A gear for the output shaft of a tiny gear motor in a robot hand's finger drive. Annual need: 6,000.

It drives a gear on a parallel screw, 10.0 mm away: 25 teeth, module 0.4, no profile shift, 2.5 mm wide. Yours must turn 25/24 as fast, because position is read from the growing angle between the two.

The shaft is 3 mm with a flat 1 mm from its axis, and stands 2.9 mm out of the gearbox's nose. Peak torque is 140 mN m before losses, both ways. A 3 × 1 mm magnet sits against the shaft's end, centred on the axis, over a sensor board 5.6 mm from the nose. The case leaves a radius of 5.5 mm. Grease for life, 100,000 grips.

The speed ratio sets 24 teeth. With a 25-tooth mate of module 0.4 the standard distance is 0.4 × 49 / 2 = 9.8 mm, but the shafts stand 10.0 mm apart. A profile shift of 0.535 module moves the teeth out to close that gap, and gives a tip circle of 10.8 mm and a root circle of 9.0 mm.

- At 140 mN m the teeth carry 140 / 4.9 = 29 N. On 2.5 mm of width that bends a tooth at about 85 MPa, so wear matters more than strength, and 420 stainless is hardened.
- Metal injection moulding suits 6,000 such small toothed pieces a year. The D bore is broached afterwards, 0.04 mm over the shaft for retaining compound; the flat passes the torque.
- A recess 3.1 mm across and 0.3 mm deep centres the magnet on the shaft's end.
- A hub, 5.6 mm across and 0.4 mm high, faces the gearbox. The whole gear is 2.9 mm long and stays 0.3 mm off the nose.

The model, in build123d:

```python
"""Spur gear. On the gearbox's shaft. z = 0 is the end that holds the magnet, 3.2 mm from the gearbox's nose, and z runs toward the nose."""

import math
from build123d import *

FAR = 60  # reach of a cut that goes right through
GLUE = 0.05  # bond line
MAGNET_D = 3
CENTRES = 10
MAGNET_SUNK = 0.3
MODULE = 0.4
TEETH = 24
PROFILE_SHIFT = 0.535
BACKLASH = 0.06
GEAR_W = 2.5
HUB_D = 5.6
HUB_H = 0.4
JOURNAL_D = 3
FLAT = 1
BOND_PLAY = 0.04  # of seats that take retaining compound


def turned(p, angle):
    c, s = math.cos(math.radians(angle)), math.sin(math.radians(angle))
    return (p[0] * c - p[1] * s, p[0] * s + p[1] * c)


def closed(stops):
    edges = []
    for here, there in zip(stops, stops[1:] + stops[:1]):
        if len(here) == 3:
            edges.append(Edge.make_three_point_arc(*here))
        edges.append(Edge.make_line(here[-1], there[0]))
    face = Face(Wire(edges))
    return face if face.normal_at().Z > 0 else -face


def d_section(d):
    with BuildSketch() as section:
        Circle(d / 2)
        with Locations((d / 2 - JOURNAL_D / 2 + FLAT, 0)):
            Rectangle(d, d, align=(Align.MIN, Align.CENTER), mode=Mode.SUBTRACT)
    return section.sketch.face()


def gear_edge(teeth, shift):
    """Both gears have the same tip and root circles."""
    pitch, pressure = MODULE * teeth / 2, math.radians(20)
    base, tip, root, involute = pitch * math.cos(pressure), CENTRES / 2 + MODULE, CENTRES / 2 - 1.25 * MODULE, lambda a: math.tan(a) - a
    thick = math.pi * MODULE / 2 + 2 * shift * MODULE * math.tan(pressure) - BACKLASH / 2
    half = lambda r: math.degrees(thick / (2 * pitch) + involute(pressure) - involute(math.acos(min(base / r, 1))))
    foot, stops = max(base, root + MODULE / 4), []
    for k in range(teeth):
        at = lambda r, side: Vector(turned((r, 0), 90 + k * 360 / teeth + side * half(r)))
        stops += [(at(root, -1),), (at(foot, -1), at(CENTRES / 2, -1), at(tip, -1)), (at(tip, 1), at(CENTRES / 2, 1), at(foot, 1)), (at(root, 1),)]
    return closed(stops)


def gear_blank(teeth, shift, recess_d, recess):
    with BuildPart() as gear:
        extrude(gear_edge(teeth, shift), GEAR_W)
        with BuildSketch(Plane.XY.offset(GEAR_W)):
            Circle(HUB_D / 2)
        extrude(amount=HUB_H)
        with BuildSketch():
            Circle(recess_d / 2)
        extrude(amount=recess, mode=Mode.SUBTRACT)
    return gear.part


def spur_gear_blank():
    return gear_blank(TEETH, PROFILE_SHIFT, MAGNET_D + 2 * GLUE, MAGNET_SUNK)


with BuildPart() as gear:
    add(spur_gear_blank())
    extrude(d_section(JOURNAL_D + BOND_PLAY), FAR, both=True, mode=Mode.SUBTRACT)

result = gear.part
```
